An adult switches a toy on and off with this small knob in its flank. Distances are measured outward from the flank's flat face, on the centre of the opening.

- Opening: 7.8 mm along the travel, 5.8 mm across, with rounded ends. The wall runs from -2.3 inside to 1.3 at a raised bezel.
- Behind the wall there is 1.5 mm of room before the circuit board's edge.
- Switch lever: 1.6 mm square, tip at 0.1, 0.37 mm off the opening's centreline toward the toy's front. It has 2 mm of travel with a detent at each end.
- The opening's ends should stop the finger, not the switch.
- The knob can't be removed from outside, and the opening stays covered.
- 100,000 a year; assembled before the two halves of the wall close round it.

Since the wall closes round the knob in two halves, a flange behind the opening is enough to trap it. It is 10.2 x 7.8 mm and 1 mm thick, so it overlaps the opening by 1 mm on each side and still just covers it at the ends of travel. With 0.15 mm of play it fits the 1.5 mm of room.

The nub is 5.4 mm across. In the 7.8 mm opening it moves 2.4 mm, but the lever needs only 2. The pocket for the lever is therefore 2 mm long, 0.4 more than the lever, and takes up the difference. The lever reaches its detent just as the opening stops the finger.

The pocket is offset 0.37 mm to meet the lever and has a flared mouth. The nub's rounded top stands 1.8 mm above the bezel. The cap is one ABS moulding, parted at the back of the flange, with a core pin for the pocket.

CAD program (FreeCAD, mm):

```python
"""Slider cap."""

import math
import FreeCAD as App
import Part
from FreeCAD import Vector

FLANGE_T = 1
NUB_D = 5.4
NUB_H = 3.1
SLIDER_SEAT = -2.3
SLIDER_FLANGE = (10.2, 7.8)
LOST_MOTION = 0.4  # of the cap on the lever: it brings the lever to its detents just as the slot's ends stop the finger
USB_H = 3.26
LEAD_IN = 0.35
BOARD_Y = USB_H / 2
SWITCH_H = 4
LEVER = 1.6


def lean(length, angle):
    return abs(length) * math.tan(math.radians(angle))


def rounded_rectangle(length, width, radius, center):
    x, y = length / 2 - radius, width / 2 - radius
    arcs = [
        Part.makeCircle(radius, center + Vector(cx, cy, 0), Vector(0, 0, 1), start, start + 90)
        for cx, cy, start in ((x, y, 0), (-x, y, 90), (-x, -y, 180), (x, -y, 270))
    ]
    edges = []
    for arc, following in zip(arcs, arcs[1:] + arcs[:1]):
        edges += [arc, Part.makeLine(arc.Vertexes[-1].Point, following.Vertexes[0].Point)]
    return Part.Wire(edges)


def make_slider_cap():
    """Along z, from the back of its flange; x runs with its travel."""
    back = SLIDER_SEAT - 0.15 - FLANGE_T
    top = NUB_H - back
    flange = Part.Face(rounded_rectangle(*SLIDER_FLANGE, 1.2, Vector(0, 0, 0))).extrude(Vector(0, 0, FLANGE_T))
    height = top - FLANGE_T
    nub = Part.makeCone(NUB_D / 2, NUB_D / 2 - lean(height, 0.6), height, Vector(0, 0, FLANGE_T))
    nub = nub.makeFillet(0.9, [e for e in nub.Edges if abs(e.CenterOfMass.z - top) < 1e-4])
    cap = flange.fuse(nub).removeSplitter()
    deep = top - 1.6
    sections = []
    for z, more in ((0, 2 * LEAD_IN), (LEAD_IN, 0), (deep, -2 * lean(deep, 0.6))):  # the pocket over the switch's lever, with its lead-in
        center = Vector(0, BOARD_Y - SWITCH_H / 2, z)
        sections.append(rounded_rectangle(LEVER + LOST_MOTION + more, LEVER + 0.4 + more, 0.3, center))
    pocket = Part.makeLoft(sections, True, True)
    return cap.cut(pocket).Solids[0]


result = make_slider_cap()
Part.show(result)
```
